The hand pushes a bolt cutter's handle through this cover, often in wet gloves, with up to 400 N across a palm about 85 mm wide. It goes on the end of a 19 mm steel tube that is round for its last 107 mm, and must stay on without glue or fasteners and cover the sawn end. The tool also hangs from it on a 5 mm hook; the hanging point belongs on the side facing the other handle, where nothing may stand more than 26 mm from the tube's axis, so that fingers have room when the handles shut. 100,000 a year.

A soft, stretchy material does the holding. The grip is TPE with an 18.2 mm bore, so it stretches 0.8 mm over the tube and clamps itself.

It is 107 mm long. The bore stops 4 mm short of the end, and that floor covers the sawn edge. The outside swells from 23 mm at the mouth to 27.2 mm at the end, where it helps to stop the hand from sliding off. Thirteen grooves, 0.8 mm deep once their bottoms are rounded, give wet gloves a hold.

The hanging eye is a 4 mm tab with a 5.5 mm hole. It reaches 23.5 mm from the axis and begins 87 mm from the mouth, which leaves the palm's width clear for the fingers.

Injection moulding makes all of this in one shot. Two halves part in the plane of the tab, so they form its hole without a side core, and a round core draws out of the mouth.

The part in CadQuery (millimetres):

```python
"""Grip."""

import cadquery as cq

GRIP_L, GRIP_END_R = 107, 4
GRIP_FLOOR, GRIP_BORE, EYE_T = 4, 18.2, 4
GRIP_BANDS = [23, 24, 25, 25.7, 26.2, 26, 25.5, 25, 24.7, 25.2, 26, 26.7, 27.2, 27.2]  # diameters between the grooves
GROOVE_FIRST, GROOVE_PITCH, GROOVE_W, GROOVE_DEPTH = 6.8, 7.8, 2.6, 1
EYE_X, EYE_R, EYE_REACH, EYE_HOLE_Y, EYE_HOLE = 96.5, 9.5, 23.5, 17, 5.5


def outline(corners):
    """A polygon with rounded corners."""
    points = [c[:2] for c in corners]
    sketch = cq.Sketch().polygon(points + points[:1])
    for x, y, radius in corners:
        if radius:
            sketch = sketch.vertices(cq.selectors.NearestToPointSelector((x, y, 0))).fillet(radius).reset()
    return sketch


def grip_solid():
    """The grip's outside, along x from its mouth, with the hanging eye toward -y."""
    radii = [d / 2 for d in GRIP_BANDS]
    side = [(0, 0, 0), (0, radii[0], 0.8)]
    for k, (before, after) in enumerate(zip(radii, radii[1:])):
        x, r = GROOVE_FIRST + k * GROOVE_PITCH, (before + after) / 2
        side += [(x - GROOVE_W / 2, (before + 2 * r) / 3, 2), (x, r - GROOVE_DEPTH, 0.8), (x + GROOVE_W / 2, (after + 2 * r) / 3, 2)]
    profile = outline(side + [(GRIP_L, radii[-1], GRIP_END_R), (GRIP_L, 0, 0)])
    grip = cq.Workplane("XY").placeSketch(profile).revolve(360, (0, 0, 0), (1, 0, 0))

    eye = cq.Sketch().rect(2 * EYE_R, EYE_REACH).vertices("<Y").fillet(EYE_R - 0.5).reset()
    tab = (
        cq.Workplane("XY", origin=(EYE_X, -EYE_REACH / 2, 0))
        .placeSketch(eye)
        .extrude(EYE_T / 2, taper=2)
        .faces(">Z")
        .edges()
        .fillet(1)
    )
    hole = cq.Workplane("XY", origin=(EYE_X, -EYE_HOLE_Y, 0)).circle(EYE_HOLE / 2).extrude(EYE_T, both=True)
    return grip.union(tab).union(tab.mirror("XY")).cut(hole)


bore = cq.Workplane("YZ").circle(GRIP_BORE / 2).extrude(GRIP_L - GRIP_FLOOR)

result = grip_solid().cut(bore)
```
